- Presses an exhaust filter up against its seat, and lowers it 8 mm for a change.
- Datum: centre of the filter's underside.
- Filter: 406 front to back, 610 across. A foam gasket 20 mm wide runs round its edge, under 1.3 kN in all.
- Four M6 bolts hang from above at 370 front to back by 630 across. Turning them raises or lowers this part.
- The filter slides out toward the front.
- A duct of 1.5 mm sheet, 360 x 564 outside, is welded in the middle and carries air up to the filter. It reaches 45 mm below this part's underside.
- Contaminated air; decontaminated with gas before service.
- 2,000 a year.

The gasket loads each long side with about 0.67 N/mm over the 630 mm between bolts, a moment of 33,000 N·mm. A flat 29 x 3 mm strip would see some 760 MPa, so the plate needs edges.

I cut it from 3 mm 304 and fold 40 mm flanges up on the back and both ends. The back strip then sees about 28 MPa. The front must stay open for the filter to slide out. There the welded duct's wall does the flange's work, at about 35 MPa.

The plate is 418 mm deep, 12 more than the filter, so the gasket lies clear of the rear bend. It is 668 mm wide, which leaves room for the bolts between filter and flange. The window is 360 x 564 and takes the duct. Four 8.7 mm holes hold M6 clinch nuts, so the bolts can drive the carrier both ways.

The model, in build123d:

```python
"""Carrier. The roof bolts draw it up under the exhaust filter, or push it down so that the filter slides out to the front

The origin is the centre of the plate's underside, 6.1 mm below the filter's: 3 of plate and 3.1 of clamped gasket.
"""

from build123d import *

T = 1.5
PLATE = 3
ROOF_Z = 1428
EXHAUST, EXHAUST_AT = (406, 610, 149), (-260, 180)  # the filter, 16 x 24 in, and its centre in the cabinet
CLAMP_PAN, SPIGOT = (EXHAUST[0] + 4 * PLATE, EXHAUST[1] + 58, 40), (EXHAUST[0] - 46, EXHAUST[1] - 46, 48)
EXHAUST_SEAT = Pos(*EXHAUST_AT, ROOF_Z)
ROOF_BOLTS = [EXHAUST_SEAT * p for p in GridLocations(EXHAUST[0] - 36, EXHAUST[1] + 20, 2, 2)]
CLINCH_M6 = 8.7


def bent(plane, length, t, *points):
    """Bent sheet that lies to the left of the points. A third number is a bend's inside radius, if that isn't t."""
    near = [Vector(p[0], p[1]) for p in points]
    lefts = [Vector(a.Y - b.Y, b.X - a.X).normalized() for a, b in zip(near, near[1:])]
    far = [p + (a + b) * t / (1 + a.dot(b)) for p, a, b in zip(near, lefts[:1] + lefts, lefts + lefts[-1:])]
    bends = [((*p, t)[2], a.cross(b).Z > 0) for p, a, b in zip(points[1:], lefts, lefts[1:])]
    with BuildSketch(plane) as section:
        with BuildLine():
            FilletPolyline(near, radius=[r + t if outside else r for r, outside in bends])
            FilletPolyline(far, radius=[r if outside else r + t for r, outside in bends])
            Line(near[0], far[0])
            Line(near[-1], far[-1])
        make_face()
    extrude(section.sketch, length, dir=plane.z_dir)


def plate(plane, t, *corners, mode=Mode.ADD):
    with BuildSketch(plane) as outline:
        Polygon(*corners, align=None)
    extrude(outline.sketch, t, dir=plane.z_dir, mode=mode)


def flange(plane, t, a, b, height, lip=0, trim=None, relief=0, radius=None):
    """Folds the edge a-b of a plate (counter-clockwise) up, or down for a negative height; a positive lip points outward."""
    a, b = plane.from_local_coords(a), plane.from_local_coords(b)
    way, length, r = (a - b).normalized(), (a - b).length, radius or t
    start, end = trim or (2 * t + 0.2,) * 2
    section = Plane(b, x_dir=plane.z_dir.cross(way), z_dir=way)
    plate(section.offset(-relief), length + 2 * relief, *rectangle(-r - t, 0, 0, t), mode=Mode.SUBTRACT)
    legs = [(0 if height > 0 else -t, y, r) for y in (0, height)]
    bent(section.offset(end), length - start - end, t, (-r - 2 * t, 0), *legs, *([(lip, height)] if lip else []))


def rectangle(x0, y0, x1, y1):
    return [(x0, y0), (x1, y0), (x1, y1), (x0, y1)]


def pan(length, width, t, *flanges):
    """A rectangular plate with a (height, lip) flange, or None, on its -y, +x, +y and -x edge."""
    corners = rectangle(-length / 2, -width / 2, length / 2, width / 2)
    plate(Plane.XY, t, *corners)
    for a, b, legs in zip(corners, corners[1:] + corners, flanges):
        if legs:
            flange(Plane.XY, t, a, b, *legs)


def holes(d, places, reach=6):
    with Locations(*places):
        Cylinder(d / 2, 2 * reach, mode=Mode.SUBTRACT)


with BuildPart() as carrier:
    pan(*CLAMP_PAN[:2], PLATE, *[CLAMP_PAN[2:]] * 3)
    with BuildSketch():
        RectangleRounded(*SPIGOT[:2], 2 * T)
    extrude(amount=PLATE, mode=Mode.SUBTRACT)
    holes(CLINCH_M6, [EXHAUST_SEAT.inverse() * p for p in ROOF_BOLTS])

result = carrier.part
```
